A long hollow shaft carries a motor's torque down a robot's forearm to a mitre gear, while a 10 mm shaft turns inside it. Distances run back from its front face, on which a thrust bearing (10 x 18 mm) sits.

- 0 to 12: needle cup inside, 14 mm outside diameter.
- Mitre gear: bore 20, keyway 3 x 1.4, key centred at 17.5.
- 24.7 to 36.7: ball bearing 6004, which must locate this shaft both ways; a 0.5 mm shim goes behind it.
- 40.2 to 47.2: rotary shaft seal 20 x 30 x 7, running on the bare surface.
- 385.5 to 392.5: ball bearing 6804.
- 832 to 848: needle bearing for a 20 mm shaft, running on the bare surface.
- 850.8 to 873.3: pulley, key centred at 856. Its bore of 20 ends at 866.3, where it holds a ball bearing of the inner shaft; this shaft must end short of that.

Inside, bronze bushes and spacers of 13 mm are glued in. Peak torque is 3.9 N m at 5,700 rpm; the bearings round the shaft are 20 mm in the bore. 1,200 a year.

Needles run straight on the surface and every bearing round it has a 20 mm bore, so I buy hardened, ground hollow shafting, 20 mm outside and 13.2 inside, and saw it to 865.75 mm. That spares grinding a long thin shaft.

Its longest span is about 450 mm. With the inner shaft's weight it whirls near 11,700 rpm, twice its speed. At 3.9 N m it twists 0.18° between the keys.

Two grooves, 19 mm across, take circlips on either side of the 6004 bearing, with the shim taking up the play. The key seats are 3 mm wide, 1.8 deep and 10 long. They are the thinnest places, with 1.6 mm left over the bore.

At the front the bore opens to 13.98 mm for 12 mm, which holds the needle cup by its fit. The seat ends 0.5 mm short of the gear's key seat. The front face is ground square, because the thrust bearing sits on it.

The model, in FreeCAD:

```python
"""A5 shaft. Ground hollow shafting. Its front end holds a sealed needle bearing for the 10 mm shaft inside (the A6 shaft), and is ground square for the thrust bearing.
z runs forward along the shaft: the front face lies at z = 832.5, the rear end at z = -33.25."""

import FreeCAD as App
import Part
from FreeCAD import Vector

FOREARM = 860
CUP_TIGHT = 0.02  # comes off the seat of a drawn cup needle bearing, which only its fit holds: N6
KEY = {10: (3, 1.8, 1.4), 14: (5, 3, 2.3), 19: (6, 3.5, 2.8), 20: (3, 1.8, 1.4)}  # DIN 6885 by shaft: width, depth in shaft, in hub; the 20 is hollow
KEY_L = 10
SHIM_T = 0.5
PULLEY_FACE = 11.5
PULLEY_RIM_T = 1.5
A5_BELT_X = -35
SHAFT_PULLEY_HUB = 9.5
LARGE_MITRE, LONG_MITRE, SMALL_MITRE = (1.25, 28, 5, 20, 29, 29.5), (1.25, 28, 5, 20, 29, 51), (1, 24, 5, 10, 19, 22)  # module, teeth, face, bore, hub, apex to the back of its shim
MITRE_KEY_Z = {LARGE_MITRE: 24, LONG_MITRE: 45, SMALL_MITRE: 16}  # from the apex
THRUST_T = 5.5
A5_SHAFT_D, A5_SHAFT_BORE = 20, 13.2
CIRCLIP_T = 1.2
SHAFT_GROOVE = (19, 1.3)
TAIL_SEAT_L = 7  # the A5 shaft's pulley holds the rear bearing of the A6 shaft
A5_SHAFT_X = (A5_BELT_X - PULLEY_FACE / 2 + TAIL_SEAT_L + 0.5, FOREARM - SMALL_MITRE[5] - THRUST_T)
BEARINGS = {"6004": (20, 42, 12), "6005": (25, 47, 12), "6008": (40, 68, 15), "6200": (10, 30, 9), "6804": (20, 32, 7), "6805": (25, 37, 7), "6900": (10, 22, 6), "63800": (10, 19, 7),
            "71814": (70, 90, 10), "71816": (80, 100, 10)}
NEEDLES = {"HK1012-RS": (10, 14, 12), "HK2016-2RS": (20, 26, 16)}
PX = Vector(1, 0, 0)


def cylinder(d, low, high):
    return Part.makeCylinder(d / 2, high - low, Vector(0, 0, low))


def key_seat(shaft, z):
    """A key seat, on +x."""
    width, depth = KEY[shaft][:2]
    x, r, c = shaft / 2 - depth, width / 2, (KEY_L - width) / 2
    a, b = Vector(x, r, z - c), Vector(x, r, z + c)
    a2, b2 = Vector(x, -r, z - c), Vector(x, -r, z + c)
    edges = [
        Part.LineSegment(a, b).toShape(),
        Part.Arc(b, Vector(x, 0, z + c + r), b2).toShape(),
        Part.LineSegment(b2, a2).toShape(),
        Part.Arc(a2, Vector(x, 0, z - c - r), a).toShape(),
    ]
    return Part.Face(Part.Wire(edges)).extrude(PX * width)


NECK_SHOULDER_X = -LONG_MITRE[5] - CIRCLIP_T
NECK_BEARING_X = NECK_SHOULDER_X - BEARINGS["6004"][2]
PULLEY_LOW = -PULLEY_FACE / 2 - PULLEY_RIM_T
PULLEY_KEY = SHAFT_PULLEY_HUB - PULLEY_LOW - KEY_L / 2 - 0.25
NEEDLE_SEAT_D, NEEDLE_SEAT_L, END_LEAD = NEEDLES["HK1012-RS"][1] - CUP_TIGHT, NEEDLES["HK1012-RS"][2], 0.45
A5_KEYS = (A5_BELT_X + PULLEY_KEY, FOREARM - MITRE_KEY_Z[LONG_MITRE])
A5_CIRCLIPS = (FOREARM + NECK_BEARING_X - SHIM_T - CIRCLIP_T, FOREARM + NECK_SHOULDER_X)  # where they begin; a shim between them and the 6004 bearing presses each on its groove's outer flank
A5_GROOVES = (A5_CIRCLIPS[0], A5_CIRCLIPS[1] + CIRCLIP_T - SHAFT_GROOVE[1])

shaft = cylinder(A5_SHAFT_D, *A5_SHAFT_X)
shaft = shaft.makeChamfer(END_LEAD, [e for e in shaft.Edges if isinstance(e.Curve, Part.Circle)])
shaft = shaft.cut(cylinder(A5_SHAFT_BORE, A5_SHAFT_X[0] - 1, A5_SHAFT_X[1] + 1))
shaft = shaft.cut(cylinder(NEEDLE_SEAT_D, A5_SHAFT_X[1] - NEEDLE_SEAT_L, A5_SHAFT_X[1] + 1))
for z in A5_GROOVES:
    ring = cylinder(A5_SHAFT_D + 1, z, z + SHAFT_GROOVE[1]).cut(cylinder(SHAFT_GROOVE[0], z - 1, z + SHAFT_GROOVE[1] + 1))
    shaft = shaft.cut(ring)
for z in A5_KEYS:
    shaft = shaft.cut(key_seat(A5_SHAFT_D, z))

result = shaft
Part.show(result)
```
